A bench instrument needs a floor on which electrics and gas fittings are mounted before its shell comes down over them. Datum: x from the left wall's outside, y from the front, z from the bench; mm.
- Shell's inner faces: x=1.5 and 274.5, y=1.5; right front corner R23.5. M4 side screws at z=32.5: left y=28/164.5/301, right y=45/173/301.
- Rear panel: inner face y=363, side flanges forward to y=342.5, M4 at (x,z) (98,86), (191,32.5). It comes off with the gas connected, over an opening x=8.5–88, up to z=90, which this part closes.
- 7/16-20 bulkheads there: (45,80), (76,80), and (18.2,56) on a rigid line.
- M6 feet: x=15/261, y=21/345; underside z=17. Cabinet 22 kg; two feet may carry it, 108 N each.
- Floor M4 (x,y): rail (43,85), (243,85); duct (85,156), (215,156); shelf (94,188.5), (94,258.5); air valves (47,322), (97,322); earth (260,314), (262,190). M3 board: x=146/238, y=272/324; 9.5 mm grommet (18,138).
- 40 a year.

The floor must hold everything before there are walls, then meet those walls from inside. I bend it as a pan from 1.5 mm DC01 sheet, laser cut and powder coated; 40 a year pay for no press tool.

Flanges 25 mm high at the sides and rear lie flush against shell and panel. They carry clinch nuts, because no spanner gets behind them once the shell is on. The side flanges end at y=339.5, 3 mm short of the panel's own. A 12 mm lip at the front clears the shell by 0.5 mm.

On the left the rear flange rises into a tab, up to z=96. It laps the panel's opening by 6 mm above and 18 mm on the right, and keeps the gas fittings when the panel comes off. Two of them have 11.5 mm holes. The one on the rigid line gets 13 mm, so its 11.1 mm thread can settle 0.9 mm each way.

The feet screw into M6 clinch nuts near the corners.

The model, in FreeCAD:

```python
"""Base. A pan whose flanges stand inside the shell. A tab on the rear one carries the gas fittings."""

import FreeCAD as App
import Part
from FreeCAD import Vector

X, Y, Z = Vector(1, 0, 0), Vector(0, 1, 0), Vector(0, 0, 1)
CLEAR = {2.5: 2.9, 3: 3.4, 4: 4.5, 5: 5.5, 6: 6.6}
CLINCH_HOLE = {3: 4.2, 4: 5.4, 6: 8.7}
SHEET, BEND = 1.5, 1.5
FOLD = SHEET + BEND
WIDTH = 276
DEPTH = 366
UNDERSIDE = 17
CORNER = 25
REAR = DEPTH - SHEET  # outside of the rear panel
TOP_FLANGE = 12
BASE_FLANGE = 25
REAR_FLANGE = 22
SILL_Z, LEFT_SILL_Y = 32.5, (28, 164.5, 301)
RIGHT_SILL_Y, REAR_SCREWS = (45, 173, 301), [(98, 86), (191, SILL_Z)]
FEET = [(x, y) for x in (15, WIDTH - 15) for y in (21, DEPTH - 21)]
AXIS_Y = 223.5
MFC_AXIS = 12.7
MFC_PLATE = 4
GAS_X = SHEET + MFC_PLATE + MFC_AXIS
INLET_Z = 56
AIR_INLET = (45, 80)
EXHAUST_OUTLET = (76, 80)
GAS_TAB = (106, 96)
TAB_Y = REAR - SHEET
SHELF_X = 104
PILOT_AT = (72, 308)
PILOT_OUTLET_Y = 14
PILOT_FIXING_PITCH = 50
RAIL_Y = 85
RAIL_X = 143
DUCT_X = 150
DUCT_Y = 156
RAIL_STUDS = [(x + side * half, y) for x, y, half in ((RAIL_X, RAIL_Y, 100), (DUCT_X, DUCT_Y, 65)) for side in (-1, 1)]
SHELF_STUDS = [(SHELF_X - 10, AXIS_Y + side * 35) for side in (-1, 1)]
EARTH_STUDS = [(260, 314), (262, 190)]
BOARD_AT = (192, 298)
BOARD_HOLES = (92, 52)
LEAD_HOLE = 9.5
BASE_GROMMET = (18, 138)


def corners(wide, high, centre=(0, 0)):
    return [(centre[0] + u * wide / 2, centre[1] + v * high / 2) for u in (-1, 1) for v in (-1, 1)]


def at_x(x, places):
    return [Vector(x, y, z) for y, z in places]


def at_y(y, places):
    return [Vector(x, y, z) for x, z in places]


def at_z(z, places):
    return [Vector(x, y, z) for x, y in places]


def drill(points, way, d, depth=SHEET):
    return [Part.makeCylinder(d / 2, depth, p, way) for p in points]


def round_top(plate, radius):
    """Rounds the two upper corners of an upright plate."""
    top = plate.BoundBox.ZMax
    edges = [e for e in plate.Edges if e.CenterOfMass.z > top - 0.01 and e.Length < 2 * SHEET]
    return plate.makeFillet(radius, edges)


def fold(start, end, out, leg, corner=2):
    """Bends the edge start-end of a panel that runs toward out, round upward, and adds a flat leg.
    The edge lies on the outside of the bend."""
    start, along = Vector(*start), Vector(*end) - Vector(*start)
    centre = start + Z * FOLD
    slant = (out - Z).normalize()
    outer, inner = centre + out * FOLD, centre + out * BEND
    profile = Part.Wire([
        Part.Arc(start, centre + slant * FOLD, outer).toShape(),
        Part.makeLine(outer, outer + Z * leg),
        Part.makeLine(outer + Z * leg, inner + Z * leg),
        Part.makeLine(inner + Z * leg, inner),
        Part.Arc(inner, centre + slant * BEND, centre - Z * BEND).toShape(),
        Part.makeLine(centre - Z * BEND, start),
    ])
    return round_top(Part.Face(profile).extrude(along), corner)


LEFT_SILL, RIGHT_SILL = ([(y, SILL_Z) for y in row] for row in (LEFT_SILL_Y, RIGHT_SILL_Y))
INLETS = [(GAS_X, INLET_Z), AIR_INLET]
PILOT_FIXINGS = [(side * PILOT_FIXING_PITCH / 2, PILOT_OUTLET_Y) for side in (-1, 1)]

left, right, front, rear = SHEET + FOLD, WIDTH - SHEET - FOLD, 2 + FOLD, REAR - SHEET - FOLD
side_end = REAR - REAR_FLANGE - 3

pan = Part.makeBox(right - left, rear - front, SHEET, Vector(left, front, UNDERSIDE))
pan_corner = Vector(right, front, UNDERSIDE + SHEET / 2)
pan = pan.makeFillet(CORNER - 4, [e for e in pan.Edges if (e.CenterOfMass - pan_corner).Length < 0.01])

tab = Part.makeBox(GAS_TAB[0] - left - 3, SHEET, GAS_TAB[1] - SILL_Z, Vector(left + 3, TAB_Y - SHEET, SILL_Z))

base = pan.multiFuse([
    fold((left, front + 3, UNDERSIDE), (left, side_end, UNDERSIDE), -X, BASE_FLANGE - FOLD),
    fold((right, CORNER + 5, UNDERSIDE), (right, side_end, UNDERSIDE), X, BASE_FLANGE - FOLD),
    fold((left + 3, rear, UNDERSIDE), (right - 3, rear, UNDERSIDE), Y, BASE_FLANGE - FOLD),
    fold((left + 3, front, UNDERSIDE), (right - CORNER, front, UNDERSIDE), -Y, TOP_FLANGE - FOLD),
    round_top(tab, 4),
]).removeSplitter()

holes = drill(at_y(TAB_Y, INLETS[:1]), -Y, 13)  # the fitting finds its place on the rigid line
holes += drill(at_y(TAB_Y, [AIR_INLET, EXHAUST_OUTLET]), -Y, 11.5)
holes += drill(at_x(SHEET, LEFT_SILL) + at_x(WIDTH - 2 * SHEET, RIGHT_SILL), X, CLINCH_HOLE[4])
holes += drill(at_y(REAR - SHEET, REAR_SCREWS), -Y, CLINCH_HOLE[4])
holes += drill(at_z(UNDERSIDE, FEET), Z, CLINCH_HOLE[6])
holes += drill(at_z(UNDERSIDE, RAIL_STUDS + SHELF_STUDS + EARTH_STUDS), Z, 4)
holes += drill([p + Vector(*PILOT_AT, 0) for p in at_z(UNDERSIDE, PILOT_FIXINGS)], Z, CLEAR[4])
holes += drill(at_z(UNDERSIDE, [BASE_GROMMET]), Z, LEAD_HOLE)
holes += drill(at_z(UNDERSIDE, corners(*BOARD_HOLES, BOARD_AT)), Z, CLINCH_HOLE[3])

result = base.cut(holes).removeSplitter()
Part.show(result)
```
